A camera gimbal hangs on soft rubber mounts, and this piece ties one mount to the vehicle with an M2 screw whose centre is 5 mm from the mount's centre. The mount's head is 2.6 mm long in the direction of the screw and has a slot right through it, 2.8 mm wide and 0.7 mm high, which stretches. The piece must go in by hand from the screw's side, stay in by itself and not cut the rubber. A knock loads it with up to 6 N at the mount's centre, square to its flat face. We need 4,500 a year.

A flat piece with an arrowhead needs no other fastener. The head rises from a 1.2 mm nose to 4.1 mm, so it spreads the slot on the way in; behind it the neck is 3 mm wide, which leaves 0.55 mm of barb on each side to hold. The neck is 2.6 mm long like the rubber head, and a 4.9 mm wide shoulder stops the push.

I laser cut it from 0.8 mm aluminium 5052-H32, as a flat outline needs no tool of its own. Tumbling takes the edge off so that it doesn't cut the rubber.

The weakest section is beside the 2.2 mm screw hole, where 2.7 mm of width is left. Even with the full lever, 6 × 5 / (2.7 × 0.8² / 6) = 104 MPa, a little over half of yield.

The model, in build123d:

```python
"""Mounting tab."""

from build123d import *

HEAD_W = 2.6
TAB_T = 0.8
TAB_W = 4.9
TAB_END = 7.5
TAB_NECK = 3
TAB_HOLE, TAB_HOLE_X = 2.2, 5  # for the vehicle's M2 screws
BARB_W, BARB_LAND, BARB_TIP, BARB_NOSE = 4.1, 0.4, 2.9, 1.2


def corners(sketch, where):
    """The sketch's corners at which where(u, v) holds."""
    return [c for c in sketch.vertices() if where(c.X, c.Y)]


def tab_outline():
    neck = HEAD_W / 2
    half = [(-BARB_TIP, BARB_NOSE / 2), (-neck - BARB_LAND, BARB_W / 2), (-neck, BARB_W / 2), (-neck, TAB_NECK / 2), (neck, TAB_NECK / 2), (neck, TAB_W / 2), (TAB_END, TAB_W / 2)]
    with BuildSketch() as tab:
        Polygon(*[(x, -y) for x, y in half], *half[::-1], align=None)
        fillet(corners(tab, lambda u, v: u > neck - 0.01 and abs(v) > TAB_NECK / 2 + 0.01), 0.3)
    return tab.sketch


with BuildPart() as tab:
    extrude(tab_outline(), TAB_T)
    with Locations((TAB_HOLE_X, 0, TAB_T)):
        Hole(TAB_HOLE / 2)

result = tab.part
```
